Under the lid of a pool robot lies a block of foam that helps to keep the robot upright in the water. This part holds the block and keeps it clean, since the dirt basket is directly below. Depths are measured down from the inside of the lid's skin.

- Foam: 94 x 180 x 10 mm, corner radius 4, with two 15 mm holes.
- Lid: two posts, 6.4 mm across, end at depth 7.2 and take 2.9 mm screws. They stand 120 mm apart across the robot, on the axes of the foam's holes, 2 mm ahead of the foam's centre.
- Ribs of the lid leave 187.2 mm across the robot; fore and aft there is ample room.
- The basket's rim lies at depth 15.7; stay clear of it.
- Load: 1.6 N of buoyancy if the robot turns over.
- Wet hands touch it at every emptying, and it must rinse clean.
- Chlorinated water, and sun when the lid stands open.
- 30,000 are needed each year.

A shallow tray does the job. It is 100 x 186 mm and 12.7 mm deep, and its rim meets the lid's skin all round. That shuts leaves out of the foam, and its underside stays 3 mm above the basket's rim.

The load is tiny, so floor and walls are 2 mm, enough to fill in the mould and stay flat. ASA stands the sun. The walls lean 2° for release, and a 2 mm radius round the underside leaves no sharp edge for hands or dirt.

Inside, the tray leaves at least 95 x 181 mm for the foam. Two raised seats stand in the foam's holes and meet the lid's posts at depth 7.2. From below they are recessed by 3.5 mm, so the screw heads don't stand out over the basket. The lid's ribs leave 0.6 mm on each side, which centres the tray while the screws go in.

The tray's rim is no seal, so pool water and fine silt get into the 19 cm³ or so left round the foam, and from a closed floor they couldn't be rinsed out. The floor therefore has four 4 mm drain holes, one in each corner, with their centres 5 mm in from both sides. The foam would lie on these holes and all but shut them, so a pip 0.5 mm high stands beside each, under the foam. There is height for it: the tray is 10.7 mm deep inside, and the foam 10 mm thick.

The model, in FreeCAD:

```python
"""Lid panel, as it lies in the closed lid: x points forward, y across the robot, z up. The inside of the lid's skin, depth 0, is at z = 23.7."""

import math
import FreeCAD as App
import Part
from FreeCAD import Vector

DRAFT = 0.8
SKIN = 2.3  # thickness of the lid's skin
CLEAR = {2.9: 3.3, 3.5: 4, 4.2: 4.7}
DOME = [(29.6, 16), (32, 18.6), (38, 21.4), (46, 23.7), (55, 25.2), (65, 26)]  # the lid's outside: inset from the robot's outline, height
DOME_TOP = DOME[-1][1]
FLOAT, FLOAT_W, PANEL_SEAT, FLOAT_SCREWS = (20, 120, 93), 11, 16.5, [(72, -60), (72, 60)]


def tan(degrees):
    return math.tan(math.radians(degrees))


def contour(outline, z, inset=0.0):
    """Closed outline of an oblong (x0, x1, y0, y1, corner radius) at height z, anticlockwise, moved inward by inset."""
    x0, x1, y0, y1, r = outline
    corners = []
    for x, y, start in [(x0 + r, y0 + r, 180), (x1 - r, y0 + r, 270), (x1 - r, y1 - r, 0), (x0 + r, y1 - r, 90)]:
        angles = [math.radians(start + turn) for turn in (0, 45, 90)]
        corners.append([Vector(x + (r - inset) * math.cos(a), y + (r - inset) * math.sin(a), z) for a in angles])
    edges = []
    for (start, middle, end), following in zip(corners, corners[1:] + corners[:1]):
        edges += [Part.Arc(start, middle, end).toShape(), Part.makeLine(end, following[0])]
    return Part.Wire(edges)


def prism(outline, z0, z1, inset=0.0, draft=DRAFT):
    """Drafted extrusion of an outline: full size at z0, smaller toward z1."""
    return Part.makeLoft([contour(outline, z0, inset), contour(outline, z1, inset + abs(z1 - z0) * tan(draft))], True, True)


def post(d, z0, z1, at=(0, 0), draft=DRAFT):
    """Drafted boss or core pin: diameter d at z0, smaller toward z1."""
    base, h = Vector(at[0], at[1], z0), z1 - z0
    return Part.makeCone(d / 2, d / 2 - h * tan(draft), h, base) if draft else Part.makeCylinder(d / 2, h, base)


LID_INSIDE = DOME_TOP - SKIN
FLOAT_OUTLINE = (FLOAT[0], FLOAT[1], -FLOAT[2], FLOAT[2], 4)
FLOAT_DRAINS = [(x, s * (FLOAT[2] - 5)) for x in (FLOAT[0] + 5, FLOAT[1] - 5) for s in (-1, 1)]  # one in each corner of the floor

panel = prism(FLOAT_OUTLINE, LID_INSIDE, FLOAT_W, draft=2)
panel = panel.makeFillet(2, [e for e in panel.Edges if e.CenterOfMass.z < FLOAT_W + 0.1])
panel = panel.cut(prism(FLOAT_OUTLINE, LID_INSIDE, FLOAT_W + 2, 2, 2))
panel = panel.fuse([post(13.5, FLOAT_W + 1, PANEL_SEAT, at, 15) for at in FLOAT_SCREWS])
panel = panel.cut([post(10, FLOAT_W, PANEL_SEAT - 2, at, 15) for at in FLOAT_SCREWS])
panel = panel.cut([post(CLEAR[2.9], FLOAT_W, FLOAT_W + 6, at, 0) for at in FLOAT_SCREWS])
panel = panel.fuse([post(3, FLOAT_W + 1, FLOAT_W + 2.5, (x, y - math.copysign(5, y))) for x, y in FLOAT_DRAINS])  # pips that hold the foam off the drains
panel = panel.cut([post(4, FLOAT_W, FLOAT_W + 3, at) for at in FLOAT_DRAINS])

result = panel.removeSplitter()
Part.show(result)
```
